- Seals the lid of an outdoor junction box against water jets (IP66) for years, at -25 to +60 C.
- Datum: the tip of the base's rim with the lid locked. The tip is 0.7 mm wide with rounded edges. It follows one closed line, 39.4 mm from the box's centre, that curves inboard of each corner at 7.2 mm radius. Each of these curves is centred on a lid fastener's axis, 35.2 mm from the box's centre in both x and y, and meets the straight sides in bends of 3 mm radius.
- Lid ceiling: 3.0 mm above the tip.
- Lid skirt: its inner face stands 1.5 mm outside the line.
- Lid inner wall: 3.1 mm inside the line.
- The lid is PP and is pulled down at its four corners only, with about 38 N each. Its sides bow up by an estimated 0.2 mm when new, and more with age.
- One a box, 500,000 a year, with no hand fitting.

Squeeze is the main choice: enough to survive the lid's bow, yet soft enough for 38 N a corner. With 3.0 mm between tip and ceiling, a 4.2 mm section is pressed in by 1.2 mm, or 29%. Where the sides bow 0.2 mm, 1.0 mm remains, or 24%. Long creep may bring that to about 17%, which needs a test.

A TPE of about 15 Shore A keeps the force low and fuses to PP, so the ring is moulded straight into the lid and nobody has to lay it in. It fills the space out to the skirt, which backs it.

Rubber moves aside rather than shrinking. The section is therefore 3.3 mm wide and stops 1.3 mm short of the inner wall. That leaves about 5 mm2 free, against roughly 1 mm2 pushed aside by the rim. Both sides have 0.5 degrees of draft, and the face that seals carries no parting line.

The part in OpenSCAD (millimetres):

```openscad
// Gasket, unsqueezed, centred on the box.
//
// z = 0 is the face that seals, 1.2 mm below the tip of the locked base's rim; +z points up to the lid's ceiling.

$fn = 96;

SIDE = 85;
CORNER_R = 7.3;
CORNER = SIDE / 2 - CORNER_R;  // x and y of each fastener's axis
DRAFT = 0.5;
SEAL_HALF = 39.4;
SEAL_CORNER_R = 7.2;
SEAL_BEND_R = 3;
GASKET_OUT = 1.5;
GASKET_IN = 1.8;
GASKET_T = 4.2;
GIRDER_R = 0.5;

function arc(centre, r, from, to) =
    let (steps = $fn / 4)
    [for (i = [0 : steps])
        let (a = from + (to - from) * i / steps)
        centre + r * [cos(a), sin(a)]];

// The outline of all that lies within the seal line, grown by out.
function seal_outline(out) =
    let (
        half = SEAL_HALF + out,
        r = SEAL_CORNER_R - out,
        bend = max(SEAL_BEND_R + out, GIRDER_R),
        side = CORNER - r,
        quarter = concat(
            arc([half - bend, side - bend], bend, 0, 90),
            arc([CORNER, CORNER], r, 270, 180),
            arc([side - bend, half - bend], bend, 0, 90)
        )
    )
    [for (a = [0 : 90 : 270], p = quarter)
        [p.x * cos(a) - p.y * sin(a), p.x * sin(a) + p.y * cos(a)]];

// The outline at height z, drafted inwards from its size at z = 0.
function seal_loop(out, z) =
    [for (p = seal_outline(out - z * tan(DRAFT))) [p.x, p.y, z]];

// A closed ring whose skin joins each loop to the next, and the last to the first.
module ring(loops) {
    m = len(loops);
    n = len(loops[0]);
    polyhedron(
        points = [for (loop = loops, p = loop) p],
        faces = [
            for (k = [0 : m - 1], i = [0 : n - 1], half = [0, 1])
                let (
                    j = (i + 1) % n,
                    next = (k + 1) % m,
                    a = k * n + i,
                    b = k * n + j,
                    c = next * n + j,
                    d = next * n + i
                )
                half == 0 ? [a, d, c] : [a, c, b]
        ],
        convexity = 8
    );
}

ring([
    seal_loop(GASKET_OUT, 0),
    seal_loop(GASKET_OUT, GASKET_T),
    seal_loop(-GASKET_IN, GASKET_T),
    seal_loop(-GASKET_IN, 0)
]);
```
